Behind the front wall of a high-voltage instrument, one part has to hold the touchscreen in place and be earthed. Positions in mm are from the picture's centre, seen from the front; depths are behind the wall's outer face.
- Wall: inner face at depth 3. Its window reaches 74 above and below centre.
- Screen: 235×143, 480 g, back at depth 11. It rests on foam in front, 3 thick and squeezed to 2. Its plug, 62×18, stands 6 proud at (0, −52).
- Bezel: screw bosses for 2.9 tapping screws end at depth 10.8, at x ±120.5, y 0 and ±55. A moulding post with a rough end, 2.6 across, stands at (120, 27.5). Hooks reach 74.6 above and below centre, down to depth 8.1.
- Room: 278 wide.
- Loads: 2 N taps; a 5 g knock, 0.48 × 5 × 9.81 = 24 N backward.
- It takes a press-in M4 earth stud, and the leads are tied to it.
- Quantity: 1,000 a year.

An earthed support of this size suits 1.5 mm galvanised DX51D, laser cut and bent twice, with no press tool to pay for at 1,000 a year.

It is a shallow channel, 256 x 158 mm. The floor lies against the screen's back at depth 11, and the two long flanges stand on the wall's inner face at depth 3. They are 155 mm apart inside, so they land outside the window and clear the bezel's hooks by 2.9 mm. As the screws stand only at the short sides, 241 mm apart, the flanges also stiffen the floor between them.

The bosses end 0.2 mm before the floor. Tightening the six screws springs the steel onto them and keeps the flanges pressed on the wall.

A 70 x 26 mm opening leaves 4 mm round the plug. One 5 mm hole clears the post's rough end, two more are for cable ties, and a 4 mm hole takes the earth stud.

The tie holes are at (−123.5, ±27.5), beyond the screen's edge at x −117.5. Behind the screen a tie, about 1 mm thick, would run between the floor and the screen's back, where there is no gap, and press on the screen. Here each tie goes through its hole and round the carrier's short edge, which keeps 2 mm of steel.

The part in build123d (millimetres):

```python
"""Screen carrier."""

from build123d import *

WALL = 3
BEZEL_H = 158
LCD_T = 9
GASKET_GAP = 2
LCD_PLUG, BEZEL_BOSSES = (0, -52), [(x, y) for x in (-120.5, 120.5) for y in (-55, 0, 55)]
BEZEL_GATE = (120, 27.5)  # a post that takes the gate; its vestige stands in a hole of the carrier
CARRIER_W, CARRIER_BACK = 256, GASKET_GAP + LCD_T
HANDLE_BOSS = 9.5
CLAMP_L = 116
CLAMP_BACK = HANDLE_BOSS + 0.5  # this and the two lines above size another channel, a handle's clamp, which isn't built here
SHEET = 1.5
BEND_R = 1.5


def folded(line):
    with BuildSketch() as s:
        with BuildLine():
            FilletPolyline(*line, radius=BEND_R + SHEET / 2)
        trace(line_width=SHEET)
    return s.sketch


def channel(width, floor, rim):
    """A U by its outside width, the height of its floor's middle and that of its legs' ends."""
    x = (width - SHEET) / 2
    return [(-x, rim), (-x, floor), (x, floor), (x, rim)]


CARRIER_LINE, CLAMP_LINE = (channel(width, -back - SHEET / 2, -WALL) for width, back in ((BEZEL_H, CARRIER_BACK), (CLAMP_L, CLAMP_BACK)))  # their legs stand on the shell's wall
CARRIER_EARTH, CARRIER_TIES = (-90, 20), [(-123.5, y) for y in (-27.5, 27.5)]  # the ties go round the short edge, clear of the screen's back


def holes(*groups):
    """Round holes, given as (diameter, places)."""
    with BuildSketch() as s:
        for d, places in groups:
            with Locations(*places):
                Circle(d / 2)
    return s.sketch


def carrier_holes():
    with BuildSketch() as s:
        add(holes((3.5, BEZEL_BOSSES), (5, CARRIER_TIES + [BEZEL_GATE]), (4, [CARRIER_EARTH])))
        with Locations(LCD_PLUG):
            RectangleRounded(70, 26, 3)
    return s.sketch


with BuildPart() as p:
    extrude(Plane.YZ * folded(CARRIER_LINE), CARRIER_W / 2, both=True)
    extrude(carrier_holes(), -2 * CARRIER_BACK, mode=Mode.SUBTRACT)

result = p.part
```
